Housing of a robot's 204 Nm joint. Depths are from its front face, angles from the side link.

- Turning collar Ø106, 2 mm in; 1.5 mm felt behind it.
- Reducer Ø98, back at 37.5; 16 M4 on Ø89, first at 11.25°.
- Seal cover: flange Ø53.6 × 2.4, spigot Ø41 to 42.5; four M2.5 on Ø46 at 45°.
- Bearing Ø37 × 7 from 42.5.
- Stator Ø76 × 25 from 51.5, plus 3 mm windings at each end.
- Bearing plate Ø89 at 81.5, centred by a Ø76 spigot that reaches 1.5 into the stator's bore; M2.5 on Ø84 at 15°, 105°, 238°, 302°.
- Ø78 board at 100, with wires to the side link.
- Cap frame Ø100 on a face tilted 11°, higher toward the link, 124 deep on the axis; four M2 on Ø95.4 at 45°.
- Side link: Ø98 spigot, 12 long, from 8.3 on a Ø97 nose with an O-ring, centred 59 deep, mouth 69 from the axis; 18 radial M4, 5.9 in, first 10° from a Ø3 key toward the cap.
- IP54; 2,000 yearly.

The board's room is Ø103 behind a Ø90 mouth and opens sideways into the link, so no solid core could be drawn out. That, with 2,000 a year, points to A356 gravity die cast round a sand core, then bored, drilled and painted.

The barrel is Ø110. Its wall is 3.5 mm round the board and 6 mm round the reducer, but only 3 mm where the reducer's seat borders the link's room. Round the motor it is up to 17 mm, which the foundry must feed or chill against shrinkage. A solid web between reducer and motor carries the reducer's threads and the bearing's boss. A 1.5 mm lip in that boss is the shoulder against which the cover clamps the bearing. Seats for reducer, bearing and stator are all bored on one axis.

The branch flows into the barrel without a corner and ends in a collar with a 4 mm wall for the countersunk screws. At 204 Nm the worst M4 sees 2 × 204 / (18 × 0.049) = 460 N.

CAD program (CadQuery, mm):

```python
"""Large housing."""

from math import asin, cos, pi, radians, sin, tan
import cadquery as cq

CLEAR = 4.5
HEAD, SUNK = 7.5, 0.2  # countersunk heads, at M4 DIN 965; how far they lie under a round face
LEAD_IN = 0.5
SLIP = 0.01
PRESS = 0.008
COLLAR = 10.5
COLLAR_WALL = 4
BAND_WALL = 1
SCREW_IN, STEP_IN = 5.9, 8.5  # from the collar's end to the screws, and to the step in its bore
KEY = 3
KEYWAY_LENGTH = 4.2
KEYWAY_DEPTH = 1.8
KEYWAY_ROUND = 0.8
LAP, DUST_GAP, LIP_GAP = 2, 1.35, 0.4  # the collar runs under the next housing's lip
NOSE = 3.5
NOSE_STEP = 0.5
WALL, CAP_LIP = 3.5, 9
END_TURNS = 3
SHAFT_SEAL, SEAL_STOP, BEARING_LIP, ROTOR_GAP = 4, 1, 1.5, 0.5
COVER = SHAFT_SEAL + SEAL_STOP
COVER_FLANGE = 2.4
COVER_NIP = 0.2
COVER_ANGLES = (45, 135, 225, 315)
INNER_SCREW, PLATE_THREAD, RIM_SCREW, RIM_THREAD = 2.5, 7, 2, 4.5
PLATE_ANGLES = (15, 105, 238, 302)
RIM_WIDTH = 5
RIM_ANGLES = (45, 135, 225, 315)

# Seam
seam_r = 54  # outside
seam_screws = 18  # their friction alone bears the peak moment: 460 N on the worst M4
groove = seam_r - BAND_WALL
bore = groove - COLLAR_WALL
seam_depth = STEP_IN + NOSE

# Shaft and bearings. Radii
seat = 18.5
width = 7
cam_hub = 14  # the shaft seal runs on it
shaft_lip = cam_hub + 1.5
boss = seat + 2.5
cover_spigot = seat + 2
cover_circle = seat + 4.5
cover = seat + 8.3

# The joint's frame: z along the axis from the housing's front face to the cap, x along the branch.
r, length, slant = 55, 124, 11
branch_z = 59
reach = 69  # from the axis to the end of the branch
mouth = 45
gear_r = 49
web = 37.5  # the reducer's seat ends here
gear_count, gear_screw = 16, 4
stator_r, stack = 38, 25

gear_circle = gear_r - gear_screw - 0.5
gear_thread = 2 * gear_screw + 1.5
front_bearing = web + COVER
shoulder = front_bearing + width
boss_top = shoulder + BEARING_LIP
stack_at = boss_top + ROTOR_GAP
floor = stack_at - END_TURNS - 1
ledge = stack_at + stack + END_TURNS + 2
plate_circle = mouth - 3
rim_circle = mouth + 2.7

tilt = radians(slant)
cap_face = cq.Plane(origin=(0, 0, length), xDir=(cos(tilt), 0, sin(tilt)), normal=(-sin(tilt), 0, cos(tilt)))
branch_end = cq.Plane(origin=(reach, 0, branch_z), xDir=(0, 0, 1), normal=(1, 0, 0))
web_face = cq.Plane(origin=(0, 0, web), xDir=(1, 0, 0), normal=(0, 0, -1))  # seen from the reducer's side
ledge_face = cq.Plane(origin=(0, 0, ledge), xDir=(1, 0, 0), normal=(0, 0, 1))


def chamfered(points):
    """An outline of (r, z) corners; a third value breaks that corner by so much."""
    out = []
    for k, (x, z, *edge) in enumerate(points):
        if not edge:
            out.append((x, z))
            continue
        for other in (points[k - 1], points[(k + 1) % len(points)]):
            step = cq.Vector(other[0] - x, other[1] - z, 0).normalized() * edge[0]
            out.append((x + step.x, z + step.y))
    return out


def turned(points):
    """A half section of (r, z) corners, revolved about z."""
    return cq.Workplane("XZ").polyline(chamfered(points)).close().revolve(360, (0, 0, 0), (0, 1, 0))


def evenly(count, first=0):
    return [first + 360 * k / count for k in range(count)]


def radial(radius, angles, z):
    """Places on a cylinder, each with its z pointing outward."""
    return [cq.Location((0, 0, 0), (0, 0, 1), a) * cq.Location((radius, 0, z), (0, 1, 0), 90) for a in angles]


def tapped(plane, radius, angles, d, depth):
    """Plain holes that go down from each place."""
    points = [(radius * cos(radians(a)), radius * sin(radians(a))) for a in angles]
    return cq.Workplane(plane).workplane(offset=0.5).pushPoints(points).circle(d / 2).extrude(-depth - 0.5)


def seam_holes():
    """The screws of a seam, from the collar's end face; the collar lies below it."""
    shank, top, depth = CLEAR / 2, HEAD / 2 + SUNK, COLLAR_WALL + 1
    hole = turned([(0, -depth), (shank, -depth), (shank, shank - top), (top + 0.1, 0.1), (0, 0.1)]).val()
    places = radial(groove, evenly(seam_screws, 180 / seam_screws), -SCREW_IN)
    return cq.Compound.makeCompound([hole.moved(place) for place in places])


def keyway():
    return (
        cq.Workplane("XY", origin=(bore, 0, 1))
        .rect(2 * KEYWAY_DEPTH, KEY + 2 * SLIP)
        .extrude(-KEYWAY_LENGTH - 1)
        .edges("|Z").fillet(KEYWAY_ROUND)
    )


def socket():
    """What is bored, milled and drilled out of a collar."""
    nose = bore - NOSE_STEP
    room = turned([(0, LEAD_IN), (bore + 2 * LEAD_IN, LEAD_IN), (bore, -LEAD_IN), (bore, -STEP_IN),
                   (nose, -STEP_IN - NOSE_STEP), (nose, -seam_depth), (0, -seam_depth)])
    return room.union(seam_holes()).union(keyway())


def branch_blend():
    """The branch flows from its round end into the barrel: a loft through saddle-shaped rings."""
    rb, count, rings = seam_r, 32, [[] for _ in range(7)]
    above = min(9, length + r * tan(tilt) - 1.3 * (r - mouth - RIM_WIDTH) - branch_z - rb - 1)
    below = min(9, branch_z - rb - 1)
    for k in range(count):
        a = 2 * pi * (k + 2) / count
        wrap = min(asin(rb / r) + 0.35, 1.6) * sin(a)
        normal = cq.Vector(cos(wrap), sin(wrap), 0)
        spread = rb + (above + below) / 2 + (above - below) / 2 * cos(a)
        start = cq.Vector(reach - COLLAR, rb * sin(a), rb * cos(a))
        end = normal * (r - 0.15) + cq.Vector(0, 0, spread * cos(a) * (1 + 0.15 * sin(a) ** 2))
        chord = end - start
        flow = cq.Edge.makeBezier(
            [start, start + cq.Vector(chord.x / 2, 0, 0), end - (chord - normal * chord.dot(normal)) * 0.5, end])
        for i, ring in enumerate(rings):
            ring.append(flow.positionAt(i / (len(rings) - 1)))
    rings.append([cq.Vector(-r / 4, p.y / 2, p.z / 2) for p in rings[-1]])
    wires = [cq.Wire.assembleEdges([cq.Edge.makeSpline(ring, periodic=True, parameters=list(range(count + 1)))])
             for ring in rings]
    sides = [*cq.Solid.makeLoft(wires[:-1]).Faces(), *cq.Solid.makeLoft(wires[-2:], True).Faces()]
    faces = [cq.Face.makeFromWires(wires[0]), *[f for f in sides if f.geomType() != "PLANE"],
             cq.Face.makeFromWires(wires[-1])]
    return cq.Solid.makeSolid(cq.Shell.makeShell(faces)).moved(cq.Location((0, 0, branch_z)))


def slanted_barrel(radius, z, lip=0):
    """A cylinder from z up to the cap's face, or to a lip below it."""
    beyond = cq.Workplane(cap_face).workplane(offset=-lip).rect(6 * r, 6 * r).extrude(3 * r)
    return (
        cq.Workplane("XY", origin=(0, 0, z))
        .circle(radius)
        .extrude(length + r / 2 - z)
        .rotate((0, 0, 0), (0, 0, 1), 180)
        .cut(beyond)
    )


def housing_skin():
    barrel = slanted_barrel(r, 0).faces(">Z").edges().fillet(r - mouth - RIM_WIDTH)
    return barrel.union(branch_blend())


def housing_chamber():
    """The cored room round the board and in the branch"""
    sleeve = web + 3 * gear_screw + 3
    rear = slanted_barrel(r - WALL, ledge + 1.5, CAP_LIP).edges("not |Z").fillet(2)
    core = turned([(0, 0), (gear_r + 3, 0), (gear_r + 3, sleeve), (mouth + 1, sleeve + 4, 1.5), (mouth + 1, length),
                   (0, length)])
    return (
        cq.Workplane(branch_end)
        .circle(bore - 3)
        .extrude(round(0.6 * r) - reach)
        .cut(core)
        .union(rear)
    )


def housing_bores():
    """Lip, reducer seat, cover seat, bearing seat with its shoulder toward the motor, stator seat and mouth"""
    lip, step, bearing_mouth = groove + LIP_GAP, web + COVER_FLANGE + COVER_NIP, front_bearing + COVER_NIP
    # The cored trough for the stator's end turns, round the front bearing's boss
    trough = [(boss, floor, LEAD_IN), (stator_r - 1.5, floor, 1)]
    return turned([
        (0, -1), (lip, -1), (lip, LAP + DUST_GAP), (gear_r, LAP + DUST_GAP, LEAD_IN), (gear_r, web),
        (cover + LIP_GAP, web), (cover + LIP_GAP, step), (cover_spigot, step, 0.3), (cover_spigot, bearing_mouth),
        (seat - PRESS, bearing_mouth, 0.3), (seat - PRESS, shoulder), (shaft_lip, shoulder), (shaft_lip, boss_top),
        (boss, boss_top), *trough, (stator_r - 1.5, stack_at),
        (stator_r, stack_at), (stator_r, ledge, 0.3), (mouth, ledge), (mouth, length + r), (0, length + r),
    ])


collar = cq.Workplane(branch_end).circle(groove).circle(bore - 3).extrude(-COLLAR - 0.5)

housing = (
    housing_skin()
    .union(collar)
    .cut(housing_chamber())
    .cut(housing_bores())
    .cut(socket().val().moved(cq.Location(branch_end)))
    .cut(tapped(web_face, gear_circle, evenly(gear_count, 180 / gear_count), gear_screw, gear_thread))
    # The bearing cover's screws, which go in from the reducer's side.
    .cut(tapped(web_face, cover_circle, COVER_ANGLES, INNER_SCREW, floor - web + 1))
    .cut(tapped(ledge_face, plate_circle, PLATE_ANGLES, INNER_SCREW, PLATE_THREAD))
    .cut(tapped(cap_face, rim_circle, RIM_ANGLES, RIM_SCREW, RIM_THREAD))
)

result = housing
```
